The cover closes the gear train of a small servo, and carries the whole servo in the user's panel. Heights are from its lower seam, x from its middle, in mm.
- Housing below: 40.4×19.6, with a lip 1.0 high standing 1.15 inside the edge. Four 1.7 screws at ±18.2, ±7.8 reach 5.0.
- Panel face at 0.4, opening 41.5×20.5, four 4.5 holes on 48.8×10.
- x 10.3: wheel 17.36 up to 6.3; stop pin 1.5 at radius 6.5, ±95°, up to 8.7, 79 N; bearing 10×2.5 from 8.8, 120 N; shaft 6 passing out; horn turning from 13.3.
- x -0.7: wheel 15.09, 6.6 to 8.5; bush 3.5, 8.0 to 9.8, 115 N; 1.5 pin up to 10.1.
- x -9.85: wheel 15.09 up to 2.4; 1.5 pin up to 10.1, 40 N; pinion thrusting upward at 8.5.
- Label 10.2×15.4×0.1 on top.
- 500,000 a year.

The cover has to be a precise bearing housing and a bracket at once. I mould it in ABS, with a 1.1 mm skirt and roof and the tabs in one piece. The tabs are 2.4 mm thick and tied to the body by sloping ribs. Their holes are slotted out to the ends.

The roof steps up over the gears and pins. A half-round nose rises to 10.9 over the centre pin and leaves 0.6 mm above its socket, where the 10.6 hood alone would leave 0.3. A raised pad beside it takes the label in a 0.1 mm recess.

The bearing slides by hand into a 10.01 mm seat, inside a stepped boss that ends at 12.5, below the horn. The output wheel nearly fills the width, so the skirt is relieved round it.

The two stops are hollowed to fit the stop pin. They are backed by the hood's wall and joined to the skirt, since 79 N pushes them sideways. The end pin's boss finishes in a small 3 mm hub, which takes the pinion's thrust and keeps the rest off the wheel's teeth.

CAD program (FreeCAD, mm):

```python
"""Top cover."""

import math
import FreeCAD as App
import Part
from FreeCAD import Vector

CASE_L, CASE_W, CORNER_R = 40.8, 20.0, 1.3  # at the housing's lower end, MIDDLE_H below this cover; tilted, cable end first, it enters a panel opening of 41.5 x 20.5
SEAM_Z = 6.2
DECK_Z = 26.4
DRAFT = 0.5
LEAD_IN = 0.3
END_PLAY = 0.2
SCREW_X = 18.2
SCREW_Y = 7.8
SCREW_CLEAR = 1.9
SCREW_PILOT = 1.3
POST_R = 2.1
OUTPUT_X, LAST_CENTRES, CENTRES = 10.3, 11.0, 9.15
CENTRE_X = OUTPUT_X - LAST_CENTRES
END_X = CENTRE_X - CENTRES  # the end pin, and the motor under it
TRAVEL = 90
PIN_D, PIN_TOP = 1.5, 10.1  # above the deck
PIN_BORE, PIN_CLEAR = 1.52, 1.7  # both pins are shut in between deck and cover
BUSH_D, BUSH_L, BUSH_GRIP, BUSH_PROUD, BUSH_BOSS_D = 3.5, 1.8, 0.05, 0.1, 5.7  # at each end of the centre pin, which bears 180 N at stall
GEAR_PLAY = 0.15  # along each axis
MIDDLE_H = DECK_Z - SEAM_Z
WHEEL_SINK = 0.2
PIN_BOSS_D = 4.0
SKIRT_T, ROOF_T = 1.1, 1.1
SHOULDER_H, STEP_H, HOOD_H, PAD_H = 8.4, 9.8, 10.6, 11.0
HOOD_X, HOOD_W, HOOD_R = -13.7, 17.8, 9.6
STEP_X, STEP_R = -11.0, 5.6
PAD_X, NOSE_R, NOSE_H = -1.7, 2.1, 10.9
BOSS_D, BOSS_H, CROWN_D, CROWN_H, SHAFT_HOLE_D = 13.2, 11.9, 11.0, 12.5, 6.6
EDGE_R, TAB_EDGE_R = 0.4, 0.25
TAB_L, TAB_W, TAB_Z, TAB_T, TAB_R = 54.0, 18.4, 0.4, 2.4, 1.2
MOUNT_L, MOUNT_W, MOUNT_D, MOUNT_SLOT = 48.8, 10.0, 4.5, 2.8  # standard-size servo mount
TAB_RIB_T, TAB_RIB_H, TAB_RIB_SLOPE = 1.3, 1.5, 80
LABEL_L, LABEL_W, LABEL_T, LABEL_R = 10.2, 15.4, 0.1, 0.3
LABEL_X = (HOOD_X + PAD_X) / 2
PILOT_H = 6.0
THRUST_H = 0.25  # the end pin's boss ends in a hub, and stands this much further off the dished wheel's teeth
STOP_ANGLE, STOP_FOOT, STOP_Y, STOP_T, STOP_L = TRAVEL + 5, 6.65, 5.15, 2.4, 8.0
OUTPUT_WHEEL = (0.4, 42, -0.3)
BREAK = 0.15
HUB_D = 3.0
FIRST_FOOT = BUSH_PROUD - WHEEL_SINK  # the first pinion stands on the lower bush
DISH_Z = 6.6
DISH_T = 1.9
DISH_DEPTH = 0.9
STUB_H = 0.25  # the last pinion's hub, above the dish's floor
SECOND_TOP, THIRD_TOP = DISH_Z + DISH_T, DISH_Z + DISH_T - DISH_DEPTH + STUB_H
BUSH_ZS = (FIRST_FOOT - BUSH_L, THIRD_TOP + GEAR_PLAY)
BEARING_D = 10.0
BEARING_W = 2.5
HOLLOW_D = BEARING_D + 0.01
OUTPUT_Z = 2.0  # above the deck
RELIEF_D = 8.5
SHAFT_TOP = 6.8
STOP_PIN_D = PIN_D
STOP_PIN_R = 6.5
CORNERS = [(sx * SCREW_X, sy * SCREW_Y) for sx in (-1, 1) for sy in (-1, 1)]


def lean(height):
    return height * math.tan(math.radians(DRAFT))


def polar(radius, angle):
    return radius * math.cos(angle), radius * math.sin(angle)


def at_height(edges, z):
    return [e for e in edges if abs(e.BoundBox.ZMin - z) < 1e-3 and abs(e.BoundBox.ZMax - z) < 1e-3]


def drafted(corners, root, tip, edge=0, widen=False):
    """The profile at height root, extruded up or down to height tip, narrowing or widening by the mould's draft; edge rounds its end.

    The profile runs counterclockwise round its corners (x, y, radius), centres of arcs joined by
    their tangents; a negative radius is a hollow arc, and 0 a sharp corner.
    """
    inset = lean(abs(tip - root)) * (-1 if widen else 1)
    normals = []  # the outward direction of the side after each corner
    for (x1, y1, r1), (x2, y2, r2) in zip(corners, corners[1:] + corners[:1]):
        ratio = round((r1 - r2) / math.hypot(x2 - x1, y2 - y1), 12)
        normals.append(math.atan2(y2 - y1, x2 - x1) - math.acos(ratio))

    walls, bends = [], []
    for i, (x, y, r) in enumerate(corners):
        start = normals[i - 1]
        turn = (normals[i] - start) % (2 * math.pi) - (2 * math.pi if r < 0 else 0)
        if r:
            bend = [[Vector(x, y, z) + Vector(*polar(radius, start + share * turn), 0) for share in (0, 0.5, 1)]
                    for radius, z in ((r, root), (r - inset, tip))]
            side = Part.makeLine(bend[0][0], bend[1][0])
            walls.append(side.revolve(Vector(x, y, 0), Vector(0, 0, math.copysign(1, turn)), math.degrees(abs(turn))))
        else:
            shift = polar(-inset / math.cos(turn / 2), start + turn / 2)
            bend = [[Vector(x, y, root)], [Vector(x + shift[0], y + shift[1], tip)]]
        bends.append(bend)

    rims = [], []
    for (a, b), (c, d) in zip(bends, bends[1:] + bends[:1]):
        if len(a) == 3:
            rims[0].append(Part.Arc(*a).toShape())
            rims[1].append(Part.Arc(*b).toShape())
        if a[-1].distanceToPoint(c[0]) > 1e-6:
            rims[0].append(Part.makeLine(a[-1], c[0]))
            rims[1].append(Part.makeLine(b[-1], d[0]))
            walls.append(Part.Face(Part.makePolygon([a[-1], c[0], d[0], b[-1], a[-1]])))

    ends = [Part.Face(Part.Wire(rim)) for rim in rims]
    prism = Part.Solid(Part.Shell(walls + ends))
    if prism.Volume < 0:
        prism.reverse()
    if edge:
        prism = prism.makeFillet(edge, at_height(prism.Edges, tip))
    return prism


def drafted_disc(x, diameter, root, tip, edge=0):
    height = abs(tip - root)
    disc = Part.makeCone(diameter / 2, diameter / 2 - lean(height), height,
                         Vector(x, 0, root), Vector(0, 0, 1 if tip > root else -1))
    if edge:
        disc = disc.makeFillet(edge, at_height(disc.Edges, tip))
    return disc


def rounded_rectangle(x, length, width, radius):
    dx, dy = length / 2 - radius, width / 2 - radius
    return [(x - dx, -dy, radius), (x + dx, -dy, radius), (x + dx, dy, radius), (x - dx, dy, radius)]


def outline(inset):
    """The housing's outline at its lower end, MIDDLE_H below this cover, moved in by inset."""
    return rounded_rectangle(0, CASE_L - 2 * inset, CASE_W - 2 * inset, max(CORNER_R - inset, 0.4))


def corner_post(inset):
    """Fills a corner round its screw, out to inset from the outline."""
    x, y, r = CASE_L / 2 - inset, CASE_W / 2 - inset, max(CORNER_R - inset, 0.4)
    return [(SCREW_X, SCREW_Y, POST_R), (x, SCREW_Y - POST_R, 0), (x - r, y - r, r), (SCREW_X - POST_R, y, 0)]


def tip_d(gear):
    module, teeth, shift = gear
    return module * (teeth + 2 + 2 * shift)


def stop_face():
    """The x of the stops' faces, just behind the stop pin's centre at the end of its way."""
    return OUTPUT_X + STOP_PIN_R * math.cos(math.radians(STOP_ANGLE)) - LEAD_IN


def cradle(root):
    """The stop pin at the end of its way, from the stops' foot to height root."""
    x, y = polar(STOP_PIN_R, math.radians(STOP_ANGLE))
    height = root - STOP_FOOT
    return Part.makeCone(STOP_PIN_D / 2, STOP_PIN_D / 2 - lean(height), height, Vector(OUTPUT_X + x, y, STOP_FOOT))


def hood_outline(start, inset):
    """The gear hood from x = start round the output, moved in by inset."""
    half, radius, blend = HOOD_W / 2 - inset, HOOD_R - inset, 3.0
    blend_x = OUTPUT_X - math.sqrt((radius + blend) ** 2 - (half + blend) ** 2)
    return [(start + inset, -half, 0), (blend_x, -half - blend, -blend), (OUTPUT_X, 0, radius),
            (blend_x, half + blend, -blend), (start + inset, half, 0)]


def tab_outline():
    """Both tabs in one plate, with the slots open to its ends."""
    x, y = TAB_L / 2 - TAB_R, TAB_W / 2 - TAB_R
    side = MOUNT_SLOT / 2 + LEAD_IN
    mouth_x = TAB_L / 2 - LEAD_IN
    neck_x = MOUNT_L / 2 + math.sqrt((MOUNT_D / 2 + LEAD_IN) ** 2 - side ** 2)
    end = [(x, -y, TAB_R)]
    for slot_y in (-MOUNT_W / 2, MOUNT_W / 2):
        end += [(mouth_x, slot_y - side, LEAD_IN), (neck_x, slot_y - side, LEAD_IN),
                (MOUNT_L / 2, slot_y, -MOUNT_D / 2),
                (neck_x, slot_y + side, LEAD_IN), (mouth_x, slot_y + side, LEAD_IN)]
    end.append((x, y, TAB_R))
    return end + [(-px, -py, r) for px, py, r in end]


skirt = lean(MIDDLE_H)
ceiling, roof = SHOULDER_H - ROOF_T, HOOD_H - ROOF_T
seat_top = OUTPUT_Z + SHAFT_TOP + BEARING_W + GEAR_PLAY

cover = drafted(outline(skirt), 0, SHOULDER_H, edge=0.6)
# gear hood, label pad over the end pin, the lower half-round beside it, and the nose over the centre pin
for shape in (
    drafted(hood_outline(PAD_X - 2, 0), ceiling, HOOD_H, edge=EDGE_R),
    drafted(rounded_rectangle(LABEL_X, PAD_X - HOOD_X, HOOD_W, 0.6), ceiling, PAD_H, edge=LEAD_IN),
    drafted_disc(STEP_X, 2 * STEP_R, ceiling, STEP_H, edge=LEAD_IN),
    drafted_disc(PAD_X, 2 * NOSE_R, roof, NOSE_H, edge=0.2),
):
    cover = cover.fuse(shape).removeSplitter()
label_l, label_w = LABEL_L + 0.2, LABEL_W + 0.2
label = Part.makeBox(label_l, label_w, LABEL_T, Vector(LABEL_X - label_l / 2, -label_w / 2, PAD_H - LABEL_T))
label = label.makeFillet(LABEL_R, [e for e in label.Edges if e.BoundBox.ZLength > LABEL_T / 2])
cover = cover.cut(label)

# stepped boss round the output
cover = cover.fuse(drafted_disc(OUTPUT_X, BOSS_D, roof, BOSS_H, edge=LEAD_IN)).removeSplitter()
cover = cover.fuse(drafted_disc(OUTPUT_X, CROWN_D, roof, CROWN_H, edge=LEAD_IN)).removeSplitter()

# slotted tabs and their ribs
cover = cover.fuse(drafted(tab_outline(), TAB_Z, TAB_Z + TAB_T, edge=TAB_EDGE_R)).removeSplitter()
rib_x, rib_y = (TAB_L - 0.6) / 2, TAB_RIB_T / 2
rib_top_x = rib_x - (TAB_L - CASE_L) / 2
rib_top_y = rib_y - TAB_RIB_H / math.tan(math.radians(TAB_RIB_SLOPE))
ribs = Part.makeWedge(-rib_x, 0, -rib_y, -rib_top_y, -rib_top_x, rib_x, TAB_RIB_H, rib_y, rib_top_y, rib_top_x)
ribs.rotate(Vector(0, 0, 0), Vector(1, 0, 0), 90)
ribs.translate(Vector(0, 0, TAB_Z + TAB_T))
cover = cover.fuse(ribs).removeSplitter()

# the room for the gears
for shape in (
    drafted(outline(skirt + SKIRT_T), 0, ceiling, edge=LEAD_IN),
    drafted_disc(OUTPUT_X, tip_d(OUTPUT_WHEEL) + 0.45, 0, ceiling - 0.5),  # relief for the output wheel
    drafted(hood_outline(HOOD_X, SKIRT_T), ceiling, roof),
    drafted_disc(STEP_X, 2 * (STEP_R - ROOF_T), ceiling, STEP_H - ROOF_T),
):
    cover = cover.cut(shape).removeSplitter()

# screw posts
posts = [drafted(corner_post(skirt + SKIRT_T / 2), ceiling, 0)]
posts += [post.mirror(Vector(0, 0, 0), Vector(1, 0, 0)) for post in posts]
posts += [post.mirror(Vector(0, 0, 0), Vector(0, 1, 0)) for post in posts]
for post in posts:
    cover = cover.fuse(post).removeSplitter()
for x, y in CORNERS:
    cover = cover.cut(Part.makeCone(SCREW_PILOT / 2 + lean(PILOT_H), SCREW_PILOT / 2, PILOT_H, Vector(x, y, 0)))
    cover = cover.cut(Part.makeCone(SCREW_CLEAR / 2, SCREW_PILOT / 2, LEAD_IN, Vector(x, y, 0)))

# two stops that cradle the stop pin's upper end, buttressed on the hood's wall and tied to the skirt
face, wall = stop_face(), HOOD_W / 2 - SKIRT_T
for root, back in ((roof, HOOD_W / 2 - END_PLAY), (ceiling, CASE_W / 2 - SKIRT_T / 2)):
    profile = [(face, STOP_Y, 0), (face, back, 0), (face - STOP_L, back, 0),
               (face - STOP_L, wall - 0.1, 0), (face - STOP_T, STOP_Y, 0)]
    stop = drafted(profile, STOP_FOOT, root, widen=True).cut(cradle(root))
    cover = cover.fuse(stop).removeSplitter()
    cover = cover.fuse(stop.mirror(Vector(0, 0, 0), Vector(0, 1, 0))).removeSplitter()

# sockets for the centre pin's bush, which stands proud of its own, and for the end pin
cover = cover.fuse(drafted_disc(END_X, PIN_BOSS_D, roof, SECOND_TOP + GEAR_PLAY + THRUST_H)).removeSplitter()
for x, boss, diameter, foot, top in ((CENTRE_X, BUSH_BOSS_D, BUSH_D - BUSH_GRIP, BUSH_ZS[1] + BUSH_PROUD, BUSH_ZS[1] + BUSH_L),
                                     (END_X, HUB_D, PIN_BORE, SECOND_TOP + GEAR_PLAY, PIN_TOP + END_PLAY)):
    cover = cover.fuse(drafted_disc(x, boss, roof, foot)).removeSplitter()
    cover = cover.cut(Part.makeCylinder(diameter / 2, top - foot, Vector(x, 0, foot)))
    cover = cover.cut(Part.makeCone(diameter / 2 + BREAK, diameter / 2, BREAK, Vector(x, 0, foot)))
cover = cover.cut(Part.makeCylinder(PIN_CLEAR / 2, BUSH_L, Vector(CENTRE_X, 0, PIN_TOP + END_PLAY - BUSH_L)))

# seat for the upper bearing
seat = Vector(OUTPUT_X, 0, roof)
cover = cover.cut(Part.makeCylinder(HOLLOW_D / 2, seat_top - roof, seat))
cover = cover.cut(Part.makeCone(HOLLOW_D / 2 + LEAD_IN, HOLLOW_D / 2, LEAD_IN, seat))
cover = cover.cut(Part.makeCylinder(RELIEF_D / 2, seat_top + BREAK - roof, seat))
cover = cover.cut(Part.makeCylinder(SHAFT_HOLE_D / 2, CROWN_H - roof, seat))

result = cover.removeSplitter()
Part.show(result)
```
